Design the piece that carries a stepper motor's torque to a removable pump head. Distances run backward from the head's seating plane, on the shaft axis.

- Motor shaft: 8 mm, tip at 12 mm, motor wall at 30 mm. A flat 3.5 mm from the axis runs 15 mm from the tip.
- Head shaft: 10 mm, its 3.5 mm thick tang reaching from 2.5 to 9 mm.
- The tang sits in a polyurethane cushion, 20.3 mm across and 6.2 mm thick, with two round dogs on its back, 4 mm across, 3.5 mm long and 14 mm apart. This part must hold and drive it.
- Surrounding bore: 29 mm.
- Torque: 0.3 N m running, 0.6 N m at stall, both directions.
- Removable from the motor with hand tools.
- Spilled water and ethanol may reach it.
- 3,000 a year.

Everything here is round about one axis, so I turn it from stainless 303 bar, which cuts freely and resists spills. The cross holes and dog holes are drilled.

The front is a cup 20 mm across and 6.5 mm deep. The cushion presses in by 0.3 mm on the diameter and lies 0.3 mm below the rim. Two 4 mm holes take its dogs, so torque does not depend on the press fit: at stall each dog carries 600 / 14 = 43 N.

The rim stands 3.2 mm behind the head's seat. That puts the cup's floor at 9.7 mm, 0.7 mm clear of the tang's tip. At 24 mm long, the part ends 2.8 mm short of the motor wall and holds about 15 mm of shaft.

Two M4 set screws stand at 90°, one on the flat, where it drives in both directions. The outside is 24 mm so that an 8 mm screw on the round side of the shaft ends flush: 4 + 8 = 12 mm radius. It clears the surrounding bore by 2.5 mm.

The model, in OpenSCAD:

```openscad
// Coupler. The rim of its cup lies on z = 0.

$fn = 96;

eps = 0.01;
COUPLER_D = 24;
COUPLER_L = 24;
COUPLER_EDGE = 0.8;
COUPLER_BORE = 8.02;
SET_SCREW_Z = -17;
CUP_D = 20;
CUP_L = 6.5;
DOGS = [[0, -7], [0, 7]];
DOG_D = 4;
DOG_L = 4;
SET_SCREWS = [[-90, 0, 0], [0, 90, 0]];

module body() {
    r = COUPLER_D / 2;
    rotate_extrude()
        polygon([
            [0, -COUPLER_L],
            [r - COUPLER_EDGE, -COUPLER_L],
            [r, -COUPLER_L + COUPLER_EDGE],
            [r, -COUPLER_EDGE],
            [r - COUPLER_EDGE, 0],
            [0, 0]
        ]);
}

// Blind hole with a drill point, its mouth on z = 0
module dog_hole() {
    rotate_extrude()
        polygon([
            [0, -DOG_L - 0.3 * DOG_D],
            [DOG_D / 2, -DOG_L],
            [DOG_D / 2, eps],
            [0, eps]
        ]);
}

difference() {
    body();
    translate([0, 0, -COUPLER_L - eps])
        cylinder(d = COUPLER_BORE, h = COUPLER_L + 2 * eps);
    translate([0, 0, -CUP_L])
        cylinder(d = CUP_D, h = CUP_L + eps);
    for (p = DOGS)
        translate([p[0], p[1], -CUP_L])
            dog_hole();
    for (turn = SET_SCREWS)
        translate([0, 0, SET_SCREW_Z])
            rotate(turn)
                cylinder(r = 2, h = COUPLER_D);
}
```
